An open-ended drive belt is held at each end under a robot's carriage. A jaw lies on the belt's back; this part grips its teeth from the other side. There are two on each of three carriages, so 1,800 a year.

Datum: carriage's middle, x along the belt, y = 0 on its centre line.
- Belt: AT5, 16 wide, teeth 1.2 high at 5 mm pitch, 3.5 wide at the root. Its end is cut at x = 2.5, and tooth centres lie at x = 5, 10, 15 and so on.
- Pull: 400 N at most.
- The jaw's two M3 screws come through at x 12.5, y ±11, and must be held by this part.
- Bearing housings stand beyond x = 21 wherever |y| is over 12.
- The rail is 7.6 below the roots of the belt's teeth, and the part slides over it without touching. At the part's height the rail's two guides stand along its whole way, beyond |y| = 15.

The room decides the outline: a T, 28 mm wide where the screws are, with 1 mm left to the guide on each side, and 18 mm wide where it passes between the bearing housings, with 3 mm left on each side. It is laser-cut from 5 mm aluminium, which needs no tool of its own, and then tapped and grooved.

Six grooves at 5 mm pitch hold six teeth along the 30 mm length. At 400 N each tooth takes 67 N on a flank of 1.2 × 16 = 19 mm², about 3.5 MPa. The grooves are 3.6 mm wide and 1.3 mm deep, 0.1 mm more than a tooth each way, so the belt drops in and rests on the lands between them.

The two M3 holes are tapped right through. The grooves cut into their upper end, which leaves 3.7 mm of full thread. No nuts are needed in the 2.6 mm that remain above the rail.

CAD program (CadQuery, mm):

```python
"""Toothed plate."""

import cadquery as cq

BELT_PITCH = 5
BELT_TOOTH = 1.2
TOOTH_ROOT = 3.5
CLAMP_X = 2.5
CLAMP_HEAD = 15
CLAMP_L = 30
CLAMP_TAIL = 18
GRIP_W = 28
GRIP_T = 5
CLAMP_SCREW = (12.5, 11)
SIDES = (-1, 1)


def clamp_outline(wide, long=CLAMP_L):
    """Wide up to the bearing housings, narrow between them."""
    half = [(CLAMP_X, wide / 2), (CLAMP_X + CLAMP_HEAD, wide / 2), (CLAMP_X + CLAMP_HEAD, CLAMP_TAIL / 2), (CLAMP_X + long, CLAMP_TAIL / 2)]
    return cq.Workplane("XY").polyline(half + [(x, -y) for x, y in reversed(half)]).close()


CLAMP_SCREWS = [(CLAMP_SCREW[0], side * CLAMP_SCREW[1]) for side in SIDES]
GRIP_GROOVES = [BELT_PITCH * n for n in range(1, CLAMP_L // BELT_PITCH + 1)]
GRIP_GROOVE, GRIP_DEEP = TOOTH_ROOT + 0.1, BELT_TOOTH + 0.1

neck = CLAMP_X + CLAMP_HEAD
plate = (
    clamp_outline(GRIP_W)
    .extrude(-GRIP_T)
    .edges("|Z")
    .edges(cq.selectors.BoxSelector((neck - 1, -CLAMP_TAIL / 2 - 1, -GRIP_T), (neck + 1, CLAMP_TAIL / 2 + 1, 0)))
    .fillet(3.5)
    .faces(">Z")
    .workplane(origin=(0, 0, 0))
    .pushPoints(CLAMP_SCREWS)
    .hole(3)
    .pushPoints([(x, 0) for x in GRIP_GROOVES])
    .rect(GRIP_GROOVE, GRIP_W)
    .cutBlind(-GRIP_DEEP)
)

result = plate
```
